- Needed: 400 a year.
- Closes an opening in the top of a robot's base and carries the battery board beneath it. Board and lid should lift out together when a cell is changed.
- Datum: the centre of the opening; x is its short direction, y its long one; mm.
- Opening: 36 × 152, in a flat iron face. Four M4 threads at x ±13, y ±100.
- A 0.8 thick squeezed rubber gasket lies between.
- Room on the face: 29 either way in x and 113 either way in y.
- Board: 28 × 140, with two M3 clearance holes at x 0, y ±66. It needs about 6 of air above it.
- Load: the board and two AA cells.
- Oil mist and coolant splashes from above.

This is a simple cover with almost no load, so I cut it by laser from 1.5 mm DC01, tumble it, fold up its long edges and powder coat it.

At 56 × 216 mm it overlaps the opening by 10 mm along the sides and 32 mm at the ends, where the four screws sit. The holes are 4.5 mm, and the folds' upper corners are rounded by 4 mm.

Two 4.2 mm holes at y ±66 take press-in M3 standoffs. They hang the board 6.5 mm below the sheet, and the board comes out through the opening with the lid.

All four screws are at the ends, 200 mm apart. Between them only the sheet's stiffness presses on the gasket, and a flat sheet has far too little. Just 0.1 MPa on the two 10 mm sides makes 2 N/mm, which would bow it by 2 × 200⁴ / (384 × 210,000 × 15.75) = 2.5 mm even with its ends held rigidly. That is three times the gasket's thickness.

So both long edges are folded up, to 10 mm high overall, which raises the sheet's 15.75 mm⁴ to 650. That cuts the bow to 5 × 2 × 200⁴ / (384 × 210,000 × 650) = 0.3 mm, even with the ends free to turn. The bends leave 7 mm of each side flat on the gasket, and coolant runs off at the open ends.

I ask the gasket's designer for soft closed-cell nitrile rubber, as the oil mist would swell EPDM, 1.5 mm thick before it is squeezed. Halfway along the sides it is then still squeezed by 1.5 - 0.8 - 0.3 = 0.4 mm. Each screw gets one full turn after its head touches the lid: that is M4's pitch of 0.7 mm, and brings the gasket to 0.8. Threadlocker keeps it there. The long sides must still be tested with splashing coolant.

CAD program (CadQuery, mm):

```python
"""Battery lid. z = 0 is its underside, which lies on the squeezed gasket, 0.8 above the iron face; z points up."""

import cadquery as cq

CLEARANCE = {4: 4.5}

LID = (56, 216)
LID_T = 1.5
FOLD, BEND = 10, 1.5     # the long edges are folded up, to press the gasket between the end screws: height overall, inner radius
STANDOFF = 4.2
BOARD_SCREWS = [(0, -66), (0, 66)]

inner = (
    cq.Workplane("XY", origin=(0, 0, LID_T))
    .box(LID[0] - 2 * LID_T, LID[1], FOLD - LID_T, centered=(True, True, False))
    .edges("|Y and <Z")
    .fillet(BEND)
)

sheet = (
    cq.Workplane("XY")
    .box(LID[0], LID[1], FOLD, centered=(True, True, False))
    .edges("|Y and <Z")
    .fillet(BEND + LID_T)
    .cut(inner)
    .edges("|X and >Z")
    .fillet(4)      # the folds' upper corners
)

windows = cq.Workplane("XY").pushPoints(BOARD_SCREWS).circle(STANDOFF / 2).extrude(LID_T)
holes = cq.Workplane("XY").rarray(26, 200, 2, 2).circle(CLEARANCE[4] / 2).extrude(LID_T)

result = sheet.cut(windows).cut(holes)
```
